This housing joins the lower turret to its slide. Datum: turret axis and the housing's front face; x toward the work, y off the bed, z rearward.

- Lock cylinder on the front: 306 mm flange, 210 mm spigot, ten M8 screws on 270 mm. It pulls on them with 105 kN at most. On the same circle are two 10 mm dowels, at 162° and 342° from x toward y. Its oil ports lie 116 mm out at 150° and 126 mm out at 130°, its switch 117 mm out at 210°.
- Index spindle's rear bearing: 125 × 13 mm, from z 65; its outer ring must slide under a spring. Behind it sits a shaft seal, 110 × 12 mm, from z 84.
- Tool-drive quill: 76 mm, to z 150.
- Index motor: 130 mm square, at y 114, face at z 145. Its pinion runs in a bearing pair, 62 × 24 mm, from z 54.
- Tool motor: 180 mm square, on the axis, face at z 440.
- Slide: upright face at x −160, with M16 threads at y ±115, z 175, 285 and 395.
- Hood: at z 115 the housing passes an opening from x −161 to 46, up to y 154. A strip round the neck takes seven M6 screws at z 105. A 22 mm hole in the hood, at x 100, y 65, passes the coolant's pipe to the block's back.
- Coolant pipe to the tools: 20 mm, in the front face at x 165, y 65.

Lock oil is at 40 bar, coolant at 5. The 4 kN cut acts at x 295, z −218. Make 40 a year.

Everything that turns in the turret lines up in this casting, so the seats for lock cylinder, rear bearing and quill are bored in line. The bearing's seat is 125.02 mm, loose enough for the ring to slide under its spring.

GJL-300 damps chatter, and casting gives block, neck and foot in one piece. The front block takes the ten M8 threads: 105 kN / 10 on 36.6 mm² is 287 MPa in each screw. Behind it the housing narrows to a neck that passes the hood. The neck alone is too narrow for the shaft seal's bore: 110 mm wide and then 96, it would break out of the side toward the work by 10 and 3 mm, between z 95 and 100, and let coolant and chips in behind the seal. So the block's back has a boss of 125 mm round the axis, 10 mm long; it leaves 7.5 mm round the bore and clears the hood by 10 mm.

The foot is 280 mm wide and 30 mm thick under its six M16 screws. The cut tips it with 4,000 × 0.455 = 1,820 N m. From the far edge to the outer row is 255 mm, so each of those three screws takes 1,820 / 0.255 / 3 = 2.4 kN.

A spine 90 mm wide carries the tool motor. It is cored through, and a window on the side toward the work lets a hex key reach the motor coupling's clamp screws. Oil and coolant run in drilled ways inside the casting, where chips can't tear at them. Only the coolant's pipe crosses 26 mm in the open, between the block and the hood, which leans back to z 121 there.

The M10 lifting holes are at x ±45, 14 mm clear of the pinion bearing's seat; at x ±25 they would cut 2 mm into it, where coolant can get in. The strip's seven M6 screws are 16 mm long. For screws of 20 mm, the hole at x 28 would break 0.3 mm into the pinion's bore; 4 mm shallower, it stays 2 mm clear. All seven are alike, so that no longer screw gets into that hole.

The part in CadQuery (millimetres):

```python
"""Lower turret housing. Its front face is at z = 150 here, so z is the brief's z plus 150."""

import math
import cadquery as cq

PLAY = 0.04
PRESS = 0.02
STOCK = 4
LEAD_IN = 1

# screw circle, spigot and screw of the two motors
TOOL_CIRCLE, TOOL_SPIGOT, TOOL_SCREW = 200, 114.3, 12  # servo 180
INDEX_CIRCLE, INDEX_SPIGOT, INDEX_SCREW = 145, 110, 8  # servo 130
BLOCK_Z = (150, 245)
LOCK_PORT = (116, 150)
UNLOCK_PORT = (126, 130)
SWITCH_PLACE = (117, 210)
INDEX_REAR_Z = 215
PINION_BEARING_Z = 204
PORT_RING = (8, 2)
REAR_SEAL = (90, 110, 12)
REAR_SEAL_Z = 234
SEAL_BOSS = (125, 10)  # diameter, length
WAVE_SPRING = (124, 116, 0.8, 3.5)
GREASE_PORT = (-40, -63)
QUILL_Z = (-36, 300)
INDEX_MODULE = 2
INDEX_TEETH = 95
PINION_TEETH = 19
PINION_Y = INDEX_MODULE * (INDEX_TEETH + PINION_TEETH) / 2
QUILL = 76
INDEX_MOTOR_Z = 295
TOOL_MOTOR_Z = 590
TURRET_FOOT = 160
TURRET_FOOT_HALF = 140
NECK_X, NECK_Y = (-TURRET_FOOT, 45), (-76, 153)
INDEX_FLANGE, TOOL_FLANGE = 17, 20  # under the two motors
BLOCK_HOLES_Z = (166, 198)
LOWER_BLOCK = [(190, 100), (146, 155), (-130, 155), (-198, 92), (-198, -80), (-130, -155), (110, -155), (155, -100), (155, 10), (190, 35)]
BLOCK_TOP_W, COOLANT_PORT = 155, (165, 65)
COOLANT_INLET, COOLANT_CROSSING_Z = (100, 65, BLOCK_Z[1]), 217  # the inlet is in the block's back, in front of the hood
BEARINGS = {  # what it is, bore, outside, width
    "Index rear bearing": ("deep-groove ball bearing 61820", 100, 125, 13),
    "Pinion bearing": ("deep-groove ball bearing pair 61908 C3", 40, 62, 24),
}
PX = (1, 0, 0)
NX = (-1, 0, 0)
PY = (0, 1, 0)
PZ = (0, 0, 1)
NZ = (0, 0, -1)
PITCH = {6: 1, 8: 1.25, 10: 1.5}
CLEARANCE = {8: 9, 16: 17.5}
COUNTERBORE = {8: 15, 16: 26}
DRUM_CIRCLE = 270
GUIDE_PIN = (10, 24)
G_QUARTER = (13.16, 1.337, 13)  # diameter, pitch, depth
OIL_PORT = (8, 8)  # diameter, depth
DRILL_POINT = 0.3


def polar(r, angle):
    return r * math.cos(math.radians(angle)), r * math.sin(math.radians(angle))


def circle(d, z, count, start=0, y=0):
    places = [polar(d / 2, start + 360 * k / count) for k in range(count)]
    return [(px, py + y, z) for px, py in places]


def block(x, y, z):
    """A box between the two values of each span."""
    return cq.Workplane("XY").box(x[1] - x[0], y[1] - y[0], z[1] - z[0], centered=False).translate((x[0], y[0], z[0]))


def holes(places, way, *steps, point=0):
    """Holes in a face that looks along way, in steps of (diameter, depth); a drilled one ends in a cone."""
    profile, depth = [(0, 0)], 0
    for d, end in steps:
        profile += [(d / 2, -depth), (d / 2, -end)]
        depth = end
    profile.append((0, -depth - point * steps[-1][0]))
    hole = cq.Workplane("XZ").polyline(profile).close().revolve(360, (0, 0, 0), (0, 1, 0)).val()
    x_dir = cq.Vector(way[1], way[2], way[0])
    planes = [cq.Plane(cq.Vector(*place), x_dir, cq.Vector(*way)) for place in places]
    return cq.Workplane("XY").newObject([hole.moved(cq.Location(plane)) for plane in planes])


def tapped(places, way, d, reach):
    """Tapped holes: the thread runs two pitches past the screw, and the drill two more."""
    end = reach + 2 * PITCH[d]
    return holes(places, way, (d, end), (d - PITCH[d], end + 2 * PITCH[d]), point=DRILL_POINT)


face = BLOCK_Z[0]
front = cq.Workplane("XY", origin=(0, 0, face)).polyline(LOWER_BLOCK).close().extrude(BLOCK_Z[1] - face).edges("|Z").fillet(3)

neck = (
    block((NECK_X[0] - STOCK, NECK_X[1]), NECK_Y, (BLOCK_Z[1], INDEX_MOTOR_Z))
    .edges("|Z and >X").fillet(3)
    .edges("|Z and <X and >Y").fillet(12)
    .cut(block((-TURRET_FOOT - 10, -TURRET_FOOT), (-230, 230), (BLOCK_Z[1] - 1, INDEX_MOTOR_Z + 1)))
)

# foot, spine and motor flanges
foot_top = 30 - TURRET_FOOT + STOCK
spine = (
    cq.Workplane("XY", origin=(0, 0, INDEX_MOTOR_Z - 15))
    .polyline([
        (-TURRET_FOOT, TURRET_FOOT_HALF), (foot_top, TURRET_FOOT_HALF), (foot_top, 45), (45, 45),
        (45, -45), (foot_top, -45), (foot_top, -TURRET_FOOT_HALF), (-TURRET_FOOT, -TURRET_FOOT_HALF),
    ])
    .close()
    .extrude(TOOL_MOTOR_Z - INDEX_MOTOR_Z + 15)
    .edges(cq.selectors.BoxSelector((foot_top - 1, -46, 0), (foot_top + 1, 46, 1000))).fillet(3)
    .edges("|Z and >X").fillet(16)
)
index_flange = block((-66, 66), (PINION_Y - 66, PINION_Y + 66), (INDEX_MOTOR_Z - INDEX_FLANGE, INDEX_MOTOR_Z)).edges("|Z").fillet(10)
tool_flange = block((-90, 90), (-90, 90), (TOOL_MOTOR_Z - TOOL_FLANGE, TOOL_MOTOR_Z)).edges("|Z").fillet(10)
seal_boss = cq.Workplane("XY", origin=(0, 0, BLOCK_Z[1])).circle(SEAL_BOSS[0] / 2).extrude(SEAL_BOSS[1])  # the seal's bore is wider than the neck

housing = front.union(neck).union(spine).union(index_flange).union(tool_flange).union(seal_boss)
housing = (
    housing
    .cut(block((-113, -50), (-45, 45), (325, 545)).edges("|Y").fillet(20))
    .cut(block((0, 45), (-25, 25), (475, 550)).edges("|X").fillet(8))  # window for a hex key to the coupling's clamp screws
)

# gear room, bearing seats and the quill's seat
quill_mouth = REAR_SEAL_Z + REAR_SEAL[2] + 4
seats = [
    (210, 188),
    (152, 208),
    (BEARINGS["Index rear bearing"][2] + PRESS, INDEX_REAR_Z + BEARINGS["Index rear bearing"][3] + WAVE_SPRING[3]),
    (REAR_SEAL[1], REAR_SEAL_Z + REAR_SEAL[2]),
    (REAR_SEAL[0] + 6, quill_mouth),
    (QUILL, QUILL_Z[1]),
    (66, TOOL_MOTOR_Z - 115),
    (74, TOOL_MOTOR_Z),  # wider again behind, for the coupling
]
pinion_seat = BEARINGS["Pinion bearing"][2] - PRESS / 2
housing = (
    housing
    .cut(holes([(0, 0, face)], NZ, *[(d, z - face) for d, z in seats]))
    .cut(cq.Solid.makeCone(QUILL / 2 + LEAD_IN, QUILL / 2, LEAD_IN, cq.Vector(0, 0, quill_mouth)))
    .cut(holes([(0, 0, TOOL_MOTOR_Z)], PZ, (TOOL_SPIGOT + PLAY, 5)))
    .cut(holes([(0, PINION_Y, face)], NZ, (54, PINION_BEARING_Z - face + 1)))
    .cut(holes(
        [(0, PINION_Y, INDEX_MOTOR_Z)], PZ,
        (INDEX_SPIGOT + PLAY, 7),
        (BEARINGS["Pinion bearing"][2] + 1, INDEX_MOTOR_Z - PINION_BEARING_Z - 25),
        (pinion_seat, INDEX_MOTOR_Z - PINION_BEARING_Z),
    ))
)

# motor screws
*outer, in_neck, beside = circle(INDEX_CIRCLE, INDEX_MOTOR_Z, 4, 45, PINION_Y)
housing = (
    housing
    .cut(holes([(x, y, TOOL_MOTOR_Z) for x, y, _ in (in_neck, beside)], PZ, (16, 21), point=DRILL_POINT))  # for a long key
    .cut(holes([(*GREASE_PORT, TOOL_MOTOR_Z)], PZ, (20, 21), point=DRILL_POINT))  # lets the drill and tap through the motor flange
    .cut(tapped([in_neck], PZ, INDEX_SCREW, 30 - 14))
    .cut(holes([*outer, beside], PZ, (INDEX_SCREW, INDEX_FLANGE)))
    .cut(holes(circle(TOOL_CIRCLE, TOOL_MOTOR_Z, 4, 45), PZ, (TOOL_SCREW, TOOL_FLANGE)))
)

# Oil to lock and to unlock: in at the neck's back, out through an O-ring under the lock cylinder.
# Coolant: in from behind, across by a plugged drilling, and forward to the pipe that feeds the working station.
oil_ports = [polar(*LOCK_PORT), polar(*UNLOCK_PORT)]
oil_inlets = [(*port, INDEX_MOTOR_Z) for port in oil_ports]
oil_outlets = [(*port, face) for port in oil_ports]
port_d, port_pitch, port_depth = G_QUARTER
port_core = round(port_d - port_pitch, 1)
coolant_outlet = (*COOLANT_PORT, face)
block_side = max(corner[0] for corner in LOWER_BLOCK)
housing = (
    housing
    .cut(holes([*oil_inlets, COOLANT_INLET], PZ, (port_d, port_depth), (port_core, port_depth + 2 * port_pitch), point=DRILL_POINT))
    .cut(holes(oil_inlets, PZ, (8, INDEX_MOTOR_Z - BLOCK_Z[1] + 25), point=DRILL_POINT))
    .cut(holes(oil_outlets, NZ, (7, 72), point=DRILL_POINT))
    .cut(holes(oil_outlets, NZ, (PORT_RING[0] + 2 * PORT_RING[1] + 0.5, 0.75 * PORT_RING[1])))
    .cut(holes([COOLANT_INLET], PZ, (8, COOLANT_INLET[2] - COOLANT_CROSSING_Z + 2), point=DRILL_POINT))
    .cut(holes([coolant_outlet], NZ, (20, 15)))
    .cut(cq.Solid.makeCone(10 + LEAD_IN, 10, LEAD_IN, cq.Vector(*coolant_outlet)))
    .cut(holes([coolant_outlet], NZ, (10, COOLANT_CROSSING_Z + 2 - face), point=DRILL_POINT))
    .cut(holes([(block_side, COOLANT_INLET[1], COOLANT_CROSSING_Z)], PX, OIL_PORT, (7, block_side - COOLANT_INLET[0]), point=DRILL_POINT))
    .cut(holes([(*GREASE_PORT, INDEX_MOTOR_Z)], PZ, OIL_PORT, (7, INDEX_MOTOR_Z - INDEX_REAR_Z + 10), point=DRILL_POINT))  # grease for the index gears
    .cut(holes([(*polar(*SWITCH_PLACE), face)], NZ, (16, INDEX_MOTOR_Z - face), point=DRILL_POINT))
)

# holes in the block's side
mouths = [(110, BLOCK_TOP_W, z) for z in BLOCK_HOLES_Z] + [(-115, BLOCK_TOP_W, BLOCK_HOLES_Z[0])]
eyes = [(x, BLOCK_TOP_W, 208) for x in (-45, 45)]  # on either side of the pinion bearing's seat
housing = (
    housing
    .cut(holes(mouths, PY, (10, 8), point=DRILL_POINT))
    .cut(holes(eyes, PY, (10, 18), (10 - PITCH[10], 18 + 2 * PITCH[10]), point=DRILL_POINT))  # for a lifting bracket
)

# screws of the foot, the quill, the lock cylinder and the hood's strip, and the lock cylinder's dowels
turret_screws = [(foot_top, y, z) for y in (-115, 115) for z in (325, 435, 545)]
strip_z = BLOCK_Z[1] + 10
housing = (
    housing
    .cut(holes(turret_screws, PX, (COUNTERBORE[16], STOCK), (CLEARANCE[16], STOCK + 30)))
    .cut(holes([(QUILL / 2 + 9, 0, 282)], PX, (COUNTERBORE[8], 3), (CLEARANCE[8], 13)))
    .cut(tapped(circle(DRUM_CIRCLE, face, 10), NZ, 8, 100 - 82))
    .cut(holes(circle(DRUM_CIRCLE, face, 2, 162), NZ, (GUIDE_PIN[0] + PRESS, GUIDE_PIN[1] / 2 + 2)))
    .cut(tapped([(x, NECK_Y[1], strip_z) for x in (-146, -88, -30, 28)], PY, 6, 16 - 3))  # short, to stay clear of the pinion's bore
    .cut(tapped([(NECK_X[0], y, strip_z) for y in (0, 60, 120)], NX, 6, 16 - 3))
)

result = housing
```
